A robot's plastic rear panel has to be held to its steel base plate at two places, with nothing showing outside; that makes 400 pieces a year. The panel's inner face leans outward by 18 degrees and runs from 22.5 to 62.6 mm above the plate. An M4 stud rises 9 mm from the plate, 12 mm inward of the line where that face, extended, would meet it. Beside each place sit a push button (at the second, a rotary switch) and an air baffle, which leave a strip 23 mm wide, and a rubber seal begins 56 mm above the plate. A hand on the button can push the panel inward with 50 N at each holding point, 42 mm up.

An angle of 3 mm sheet does this with one cut and one bend, and needs no tool of its own. Its leg leans by the panel's 18 degrees and lies flat on it, so it can be bonded and leaves the outside clean. The leg is 56 mm long and 16 mm wide. About 32 mm of it overlaps the panel, some 500 mm² of glue, and its top stays under the seal.

The foot runs 19 mm inward, with a 4.5 mm hole over the stud. That hole is the weakest section: 50 N × 42 mm over a modulus of 17 mm³ gives about 122 MPa, against a yield near 190 MPa for 5052-H32. The inner bend radius equals the sheet's thickness, which this alloy takes without cracking.

The part in build123d (millimetres):

```python
"""Panel lug. Bonded to the rear panel's inside, beside a button or switch"""

import math
from build123d import *

HEAD = (Align.CENTER, Align.CENTER, Align.MAX)


def sin(degrees):
    return math.sin(math.radians(degrees))


def cos(degrees):
    return math.cos(math.radians(degrees))


def tan(degrees):
    return math.tan(math.radians(degrees))


TAIL_LEAN = 18  # by which the rear panel tucks under
CLEAR = {2.5: 2.9, 3: 3.4, 4: 4.5}
PLATE_T = 3
PANEL_LUG_W = 16
PANEL_LUG_L = 56
PANEL_LUG_STUD = 12
PANEL_LUG_TOE = 19
BEND_R = 3


def blind(d, depth):
    Cylinder(d / 2, depth, align=HEAD, mode=Mode.SUBTRACT)


def leaning_angle(heel, toe_y, length, width):
    """Bent sheet whose foot runs forward from its heel at y, z, and whose leg leans with the rear panel."""
    heel, rise, inward = Vector(heel), Vector(sin(TAIL_LEAN), cos(TAIL_LEAN)) * length, Vector(-cos(TAIL_LEAN), sin(TAIL_LEAN)) * PLATE_T
    crook = heel + (-PLATE_T * tan((90 - TAIL_LEAN) / 2), PLATE_T)
    with BuildPart() as angle:
        with BuildSketch(Plane.YZ) as side:
            Polygon((toe_y, heel.Y), heel, heel + rise, heel + rise + inward, crook, (toe_y, crook.Y), align=None)
            for corner, radius in ((crook, BEND_R), (heel, BEND_R + PLATE_T)):
                fillet(side.vertices().sort_by_distance(corner)[0], radius)
        extrude(amount=width / 2, both=True)
    return angle.part


with BuildPart() as lug:
    add(leaning_angle((0, 0), -PANEL_LUG_TOE, PANEL_LUG_L, PANEL_LUG_W))
    with Locations((0, -PANEL_LUG_STUD, PLATE_T)):
        blind(CLEAR[4], PLATE_T)

result = lug.part
```
